Under each motor of a quadcopter, a foot carries the landing and shields the arm's tip. The tip is a seven-sided plate 3.2 mm thick, 9 mm from the motor's axis to each flat, with corners rounded to 5.5 mm; from the axis an arm 5.5 mm wide leaves along X and a brace 3.4 mm wide at 49.5 degrees toward +Y, with motor leads lying on the arm. Four M2 screws come from below on a 9 mm circle, at 45 degrees to X, into the motor's 2.4 mm thick base, and its bell turns 4.2 mm above the plate. An aerial hangs 5.4 mm below the plate and must rest at least 3 mm off the ground, landings push up with about 77 N, and our printers take no soft plastic; we need 600 a year of this hand.

The foot can't be soft, so I make it a stiff printed PETG cup and keep it out of the motor's clamping. Two opposite screws pass through 4 mm bores and bear straight on the plate. The other two seat on 2.8 mm of plastic and hold only the foot, so creep in the print can't loosen the motor.

The plate sits 8.8 mm up, which leaves 3.4 mm under the aerial. A 1.4 mm wall follows the tip with 0.3 mm of play and rises 2.4 mm above the plate, 1.8 mm short of the bell. It opens in one wide gate for arm, brace and leads, which makes the foot handed.

The lowest 5 mm taper in by 2.8 mm. Five notches and a shallow hollow take material out underneath; both are bridged when it is printed upright. The foot spreads the load but cushions nothing.

The part in FreeCAD (millimetres):

```python
"""Foot. X points along the arm; the brace leaves on the +Y side. Two screws hold the foot; the other two pass through it and clamp the motor straight to the plate."""

import math
import FreeCAD as App
import Part
from FreeCAD import Vector

DECK_Z, PLATE_T = 12, 3.2
PLATE_Z = DECK_Z - PLATE_T
M2_CLEAR = 2.2
ARM_ANGLE = 49.5
ARM_W = 5.5
BRACE_W = 3.4
TIP_SIDES, TIP_APOTHEM, TIP_CORNER = 7, 9, 5.5  # the pad under each motor
MOTOR_PCD = 9
FOOT_H, FOOT_WALL, FOOT_PLAY = 14.4, 1.4, 0.3
FOOT_TAPER_H, FOOT_TAPER = 5, 2.8
FOOT_NOTCHES, NOTCH_H, NOTCH_W = 5, 2.8, (6.6, 3.6)
FOOT_FLOOR, FOOT_BORE, FOOT_HOLLOW = 2.8, 4, 11.6
LEAD_IN = 0.3
ORIGIN, UP = Vector(0, 0, 0), Vector(0, 0, 1)


def tip(grow=0.0, z=0.0):
    """The rounded outline of an arm's tip, which the foot follows."""
    half = math.pi / TIP_SIDES
    reach = (TIP_APOTHEM - TIP_CORNER) / math.cos(half)  # to the centres of the corner arcs
    radius = TIP_CORNER + grow
    bends = []
    for k in range(TIP_SIDES):
        a = 2 * half * k
        centre = Vector(reach * math.cos(a), reach * math.sin(a), z)
        bends.append([centre + Vector(radius * math.cos(b), radius * math.sin(b), 0) for b in (a - half, a, a + half)])
    edges = []
    for a, b in zip(bends, bends[1:] + bends[:1]):
        edges.append(Part.Arc(*a).toShape())
        edges.append(Part.LineSegment(a[-1], b[0]).toShape())
    return Part.Wire(edges)


MOTOR_HOLES = [(MOTOR_PCD / 2 * math.cos(a), MOTOR_PCD / 2 * math.sin(a)) for a in (math.radians(45 + 90 * k) for k in range(4))]

outer = FOOT_PLAY + FOOT_WALL
taper = Part.makeLoft([tip(outer - FOOT_TAPER), tip(outer, FOOT_TAPER_H)], True, True)
wall = Part.Face(tip(outer, FOOT_TAPER_H)).extrude(Vector(0, 0, FOOT_H - FOOT_TAPER_H))
foot = taper.fuse(wall).removeSplitter()

lead_in = Part.makeLoft([tip(FOOT_PLAY + grow, z) for z, grow in ((FOOT_H - LEAD_IN, 0), (FOOT_H, LEAD_IN))], True, True)
foot = foot.cut(lead_in)

pocket = Part.Face(tip(FOOT_PLAY, PLATE_Z)).extrude(Vector(0, 0, FOOT_H))
gate = []
for angle, width in ((0, ARM_W), (ARM_ANGLE / 2, ARM_W), (ARM_ANGLE, BRACE_W)):  # the gate for arm, leads and brace
    width += 1.6
    box = Part.makeBox(15, width, FOOT_H, Vector(0, -width / 2, PLATE_Z))
    gate.append(box.rotated(ORIGIN, UP, angle))
foot = foot.cut(pocket.multiFuse(gate).removeSplitter())

profile = Part.makePolygon([
    Vector(0, -NOTCH_W[0] / 2, 0),
    Vector(0, NOTCH_W[0] / 2, 0),
    Vector(0, NOTCH_W[1] / 2, NOTCH_H),
    Vector(0, -NOTCH_W[1] / 2, NOTCH_H),
    Vector(0, -NOTCH_W[0] / 2, 0),
])
notch = Part.Face(profile).extrude(Vector(15, 0, 0))
for k in range(FOOT_NOTCHES):
    foot = foot.cut(notch.rotated(ORIGIN, UP, 180 + k * 360 / FOOT_NOTCHES))
foot = foot.cut(Part.makeCone(FOOT_HOLLOW / 2, FOOT_HOLLOW / 2 - 1, NOTCH_H))

for x, y in MOTOR_HOLES[::2]:
    foot = foot.cut(Part.makeCylinder(FOOT_BORE / 2, PLATE_Z - FOOT_FLOOR, Vector(x, y, 0)))
    foot = foot.cut(Part.makeCylinder(M2_CLEAR / 2 + 0.1, FOOT_H + 2, Vector(x, y, -1)))
for x, y in MOTOR_HOLES[1::2]:
    foot = foot.cut(Part.makeCylinder(FOOT_BORE / 2, FOOT_H + 2, Vector(x, y, -1)))

result = foot.removeSplitter()
Part.show(result)
```
